This wheel turns a toy drone's propeller shaft. A 12-tooth pinion, module 0.3, 20 degrees, drives it from an axis 10.05 mm away; the pair needs a ratio of about 4.6 and 0.06 mm of backlash.

Heights count from the top of the shaft's head, which is 2.6 mm in diameter and bears against the wheel from below. The shaft's seat above it is knurled to 1.7 mm. A bronze bush with a 4 mm flange begins at 2.6 mm. The motor's can overhangs the teeth from 2.8 mm up, and the pinion covers −0.5 to 2.6 mm.

Propeller lift, 0.35 N, pulls the head up and must reach the bush through this part. Torque is 3.8 mN m at 8,700 rpm, and 5.1 at the current limit. It weighs on flying time, so keep it light. Quantity: 800,000 a year.

Ratio and centre distance together ask for 55 teeth: 0.3 x (55 + 12) / 2 = 10.05 mm. I mould it in acetal, which slides well on the bronze flange and needs no grease at the teeth.

The hub does two jobs. It is 4 mm across, like the flange that it pushes on, and 2.4 mm long, which leaves 0.2 mm of play under the bush. Its 1.62 mm bore is pressed on the 1.7 mm knurl, so the crests bite in and carry the torque.

The teeth are 1.8 mm wide and stay 1 mm below the motor. Between rim and hub the web is only 0.9 mm thick, at mid-height of the teeth, with five 3.6 mm holes to save mass. The gate sits on the web between two holes, so no stub touches the teeth or the thrust face.

CAD program (FreeCAD, mm):

```python
"""Spur gear."""

import math
import FreeCAD as App
import Part
from FreeCAD import Vector

WALL = 0.9
MODULE = 0.3
GEAR_TEETH = 55
BACKLASH = 0.06
GEAR_FACE = 1.8
GEAR_HUB_D = 4
GEAR_HUB_L = 2.4
GEAR_RIM_D = 14
SHAFT_SEAT_D = 1.7
KNURL_GRIP = 0.08
GEAR_HOLES, GEAR_HOLE_R, GEAR_HOLE_D = 5, (GEAR_RIM_D + GEAR_HUB_D) / 4, 3.6


def slope(degrees):
    return math.tan(math.radians(degrees))


def polar(r, degrees):
    return Vector(r * math.cos(math.radians(degrees)), r * math.sin(math.radians(degrees)), 0)


def gear_outline(teeth, tip_r):
    """Involute teeth, 20 degrees; the first points along +x."""
    pitch_r = MODULE * teeth / 2
    base_r, root_r = pitch_r * math.cos(math.radians(20)), pitch_r - 1.25 * MODULE

    def half(r):
        roll = math.acos(base_r / r)
        return math.degrees((math.pi * MODULE - BACKLASH) / 4 / pitch_r + slope(20) - math.radians(20) - math.tan(roll) + roll)

    flank = [(r, half(r)) for r in (root_r, (root_r + tip_r) / 2, tip_r)]
    edges = []
    for k in range(teeth):
        turn = 360 * k / teeth
        up = [polar(r, turn - a) for r, a in flank]
        down = [polar(r, turn + a) for r, a in reversed(flank)]
        on = polar(root_r, 360 * (k + 1) / teeth - flank[0][1])
        edges += [
            Part.Arc(*up).toShape(),
            Part.LineSegment(up[-1], down[0]).toShape(),
            Part.Arc(*down).toShape(),
            Part.LineSegment(down[-1], on).toShape(),
        ]
    return Part.Face(Part.Wire(edges))


gear = gear_outline(GEAR_TEETH, MODULE * (GEAR_TEETH + 2) / 2).extrude(Vector(0, 0, GEAR_FACE))

# recesses on both sides leave the web at mid-face
recess = (GEAR_FACE - WALL) / 2
cuts = [Part.makeCylinder(GEAR_RIM_D / 2, recess + 1, Vector(0, 0, z)) for z in (-1, GEAR_FACE - recess)]
for cutter in cuts:
    gear = gear.cut(cutter)
for k in range(GEAR_HOLES):
    hole = Part.makeCylinder(GEAR_HOLE_D / 2, GEAR_FACE + 2, polar(GEAR_HOLE_R, 360 * k / GEAR_HOLES) - Vector(0, 0, 1))
    gear = gear.cut(hole)

gear = gear.fuse(Part.makeCylinder(GEAR_HUB_D / 2, GEAR_HUB_L)).removeSplitter()
gear = gear.cut(Part.makeCylinder((SHAFT_SEAT_D - KNURL_GRIP) / 2, GEAR_HUB_L + 2, Vector(0, 0, -1)))

result = gear
Part.show(result)
```
